- Last gear of a toy robot's shoulder drive, and one half of its slip clutch.
- Datum: the gear's axis; z outward along it, in mm.
- Pinion: acetal, 10 teeth, module 0.5, 20 degrees, shifted +0.4. Its axis is 15 away and its teeth run from z −3.4 to 4.3. Behind them, from z −5.9 to −3.4, its own 44-tooth wheel comes within 3.7 of the gear's axis.
- Arm coupling: a 4.8 shank through the gear, tapering to 4.4 at its tip. Its end face at z = 4 has six teeth, 0.8 high, from radius 4 to 6.7, with flanks at 35 degrees to the face and tips 0.5 wide.
- A steel washer, 5.3 bore, pushes outward with about 30 N at z = −6.3.
- Casing: three 2 mm pegs at radius 9 rise to z = 0.2, at 85, 180 and 270 degrees round from the pinion. They should centre the gear before the coupling is fitted.
- Load: 0.15 N m driving. The clutch slips at about 0.27 N m, at most 0.5, and the gear then backs off by 0.8.
- Greased; 111 degrees/s.
- 120,000 a year, two in each toy.

A distance of 15 leaves a pitch radius of 12.5, so the gear has 50 teeth, shifted −0.4 to suit the pinion. PA66 runs well against an acetal pinion, and injection moulding forms teeth and clutch pockets together.

The teeth are 5 wide, from z −1 to 4. When the gear backs off by 0.8 they still lie wholly on the pinion. At 0.5 N m the tooth force is 0.5 / 0.0125 = 40 N, or about 62 MPa at a sharp root with a form factor of 0.26, as the shift thins the teeth. Dry PA6 yields near 80 MPa but damp PA6 near 45, so sharp-rooted teeth of PA6 would hold at the usual 0.27 N m (34 MPa) but might bend at 0.5. The gear is therefore moulded in PA66, which yields near 55 MPa when damp, and an arc of radius 0.33 rounds the floor of each tooth gap from flank to flank. The rounding raises the form factor to about 0.30, so the root sees 62 × 0.26 / 0.30 = 54 MPa with the whole force at one tooth's tip. Two teeth share it there; where one bears alone, 0.2 lower, the root sees about 40 MPa. The pinion touches the flanks only from 0.46 above the root, clear of the rounding, which ends at 0.25.

Six pockets in the outer face match the coupling's teeth. Behind them the gear is cored to a 2.4 web. That leaves no wall over 2.4, though the rim is 1.4 and the hub about 0.9, and the 20.6 recess fits over the casing's three pegs with 0.3 to spare. The recess alone would not centre the gear: no peg stands on the pinion's side, so the gear could slide over 1 mm away from the pinion, and the shank's tip enters a plain bore only within 0.3. So a ring stands in the recess, 15.4 outside and 13.4 inside, from the web to z −1. It lies inside the pegs, also with 0.3 to spare, and keeps the gear within 0.5 of its place. A 0.5 chamfer at the bore's outer end leads the shank in from up to 0.8 off.

A slim hub runs back to z = −6.3 to meet the washer. Its bore is 5.0, loose on the shank, so no key drags under torque while the clutch slips.

The part in FreeCAD (millimetres):

```python
"""Output gear. Loose on the coupling's shank, and pressed onto its teeth by the spring. It backs off along its own pinion, so no key carries torque while it slides:
it slips at 0.27 N m, nearly three times the arm's weight (0.19 at a friction of 0.1, 0.5 at 0.3)."""

import math
import FreeCAD as App
import Part
from FreeCAD import Vector

BOSS_DRAFT = 0.6
MODULE = 0.5
PINION_SHIFT = 0.4
BACKLASH = 0.06
ROOT_ROUNDING = 0.25  # its height on the flanks; with it, teeth of damp PA66 take the clutch's 0.5 N m
OUTPUT_TEETH = 50
GEAR_SEAT_D = 4.8
GEAR_HUB_D = 6.8
OUTPUT_Z = (-1, 4)
OUTPUT_HUB_Z = -6.3
CLUTCH_TEETH, CLUTCH_R, CLUTCH_H, CLUTCH_FLANK = 6, (4, 6.7), 0.8, 35


def polar(r, angle):
    return Vector(r * math.cos(math.radians(angle)), r * math.sin(math.radians(angle)), 0)


def peg(at, z0, z1, d, draft=BOSS_DRAFT):
    """A round post of diameter d at z0, narrowing toward z1 by the draft."""
    base, axis, height = Vector(at[0], at[1], z0), Vector(0, 0, z1 - z0), abs(z1 - z0)
    if not draft:
        return Part.makeCylinder(d / 2, height, base, axis)
    return Part.makeCone(d / 2, d / 2 - height * math.tan(math.radians(draft)), height, base, axis)


def gear_face(teeth, shift=0.0, rounding=0.0):
    """Involute teeth; the first points along x. An arc joins their flanks, from the height of the rounding down to the root."""
    pitch = MODULE * teeth / 2
    base = pitch * math.cos(math.radians(20))
    root = pitch - MODULE * (1.25 - shift)
    tip = pitch + MODULE * (1 + shift - 0.15 * (shift > 0))

    def involute(r):
        a = math.acos(min(base / r, 1))
        return math.tan(a) - a

    def half(r):
        thickness = MODULE * (math.pi / 2 + 2 * shift * math.tan(math.radians(20))) - BACKLASH
        return math.degrees(thickness / (2 * pitch) + involute(pitch) - involute(r))

    radii, edges = (root + rounding, (root + tip) / 2, tip), []
    for k in range(teeth):
        up, down = [[polar(r, k * 360 / teeth + s * half(r)) for r in radii] for s in (-1, 1)]
        following = polar(radii[0], (k + 1) * 360 / teeth - half(radii[0]))
        edges += [
            Part.Arc(*up).toShape(),
            Part.LineSegment(up[2], down[2]).toShape(),
            Part.Arc(*down[::-1]).toShape(),
            Part.Arc(down[0], polar(root, (k + 0.5) * 360 / teeth), following).toShape(),
        ]
    return Part.Face(Part.Wire(edges))


def clutch_teeth(grow=0):
    """They hang from the coupling's end face into the output gear."""
    z, high, (inner, outer) = OUTPUT_Z[1], CLUTCH_H + grow, CLUTCH_R
    foot = 0.25 + 2 * grow + (high + 0.1) / math.tan(math.radians(CLUTCH_FLANK))
    crest = 0.25 + 2 * grow
    x = inner - 4 * grow
    points = [Vector(x, -foot, z + 0.1), Vector(x, foot, z + 0.1), Vector(x, crest, z - high), Vector(x, -crest, z - high)]
    section = Part.Face(Part.makePolygon(points + points[:1]))
    tooth = section.extrude(Vector(outer - inner + 8 * grow, 0, 0))
    return [tooth.rotated(Vector(0, 0, 0), Vector(0, 0, 1), k * 360 / CLUTCH_TEETH) for k in range(CLUTCH_TEETH)]


z0, z1 = OUTPUT_Z
gear = gear_face(OUTPUT_TEETH, -PINION_SHIFT, ROOT_ROUNDING).translated(Vector(0, 0, z0)).extrude(Vector(0, 0, z1 - z0))
gear = gear.cut(peg((0, 0), z0, z1 - 2.4, 20.6, 0))  # cored to a web
ring = peg((0, 0), z1 - 2.4, z0, 15.4).cut(peg((0, 0), z1 - 2.4, z0, 13.4, -BOSS_DRAFT))  # ring inside the casing's pegs; it centres the gear until the coupling is in
hub = peg((0, 0), z1 - 2.4, OUTPUT_HUB_Z, GEAR_HUB_D + 0.1)
gear = gear.fuse(ring).fuse(hub).removeSplitter()
gear = gear.cut(peg((0, 0), z1, z0, GEAR_SEAT_D + 0.2, 0))
gear = gear.cut(peg((0, 0), z0, OUTPUT_HUB_Z, GEAR_SEAT_D + 0.2, -BOSS_DRAFT))
gear = gear.cut(peg((0, 0), z1, z1 - 1, GEAR_SEAT_D + 1.2, 45))  # a 0.5 chamfer leads the shank in
for tooth in clutch_teeth(0.02):
    gear = gear.cut(tooth)

result = gear.removeSplitter()
Part.show(result)
```
